We bolt a robot stand together from hollow slotted aluminium profile, and an M8 screw pulled straight across a profile would sink into its slot. Design the piece that guides the screw and spreads its load.

Take the profile's outer face as zero. The profile is 30 mm thick, at worst 29.7. An 11 mm hole runs through it on the centreline of an 8 mm slot, whose lips are 2 mm thick. At depth 30 lies the end of the next rail, with a tapped core. The screw is an M8x50 button head, 14 mm across, tightened to 10 N m; keep at least 12 mm of it in the core. Neighbouring holes are 30 mm apart.

The clamp force must press profile on profile. Indoors, dry. 400 a year.

Tightened to 10 N m, an M8 screw pulls about 10 / (0.2 x 0.008) = 6.3 kN. The slot's edges have to carry that, so the bush gets a 22 mm flange, 3 mm thick, which bridges the 8 mm slot and rests on the face at both sides. It leaves 8 mm to the next flange, and 17 mm of screw in the core.

The sleeve under the flange is 29.5 mm long. That is 0.2 mm short of the thinnest profile, so the bush never bottoms on the next rail and the joint closes on the profile itself. At 10.9 mm outside it slides into the 11 mm hole, and its 8.4 mm bore keeps the screw square. A small chamfer leads it in.

It is turned and drilled from 7075 bar and parted off, and the flange is faced in a second set-up. Under the screw's head the pressure is 6,300 / 98 = 64 MPa, far below what 7075 bears. It is anodised black.

The part in CadQuery (millimetres):

```python
"""Rail bush."""

import cadquery as cq

LEAD_IN = 0.3
CELL = 30
BUSH_D, BUSH_BORE, BUSH_FLANGE, BUSH_SHORT = 11, 8.4, (22, 3), 0.5  # a bush ends short of the thinnest profile, 0.3 under size; its screw is tightened to 10 N m

through = CELL

r, (d, t), length = BUSH_D / 2 - 0.05, BUSH_FLANGE, through - BUSH_SHORT

result = (
    cq.Workplane("XY")
    .circle(r)
    .extrude(-length)
    .faces("<Z")
    .chamfer(LEAD_IN)
    .union(cq.Workplane("XY").circle(d / 2).extrude(t))
    .cut(cq.Workplane("XY").workplane(offset=-length).circle(BUSH_BORE / 2).extrude(length + t))
)
```
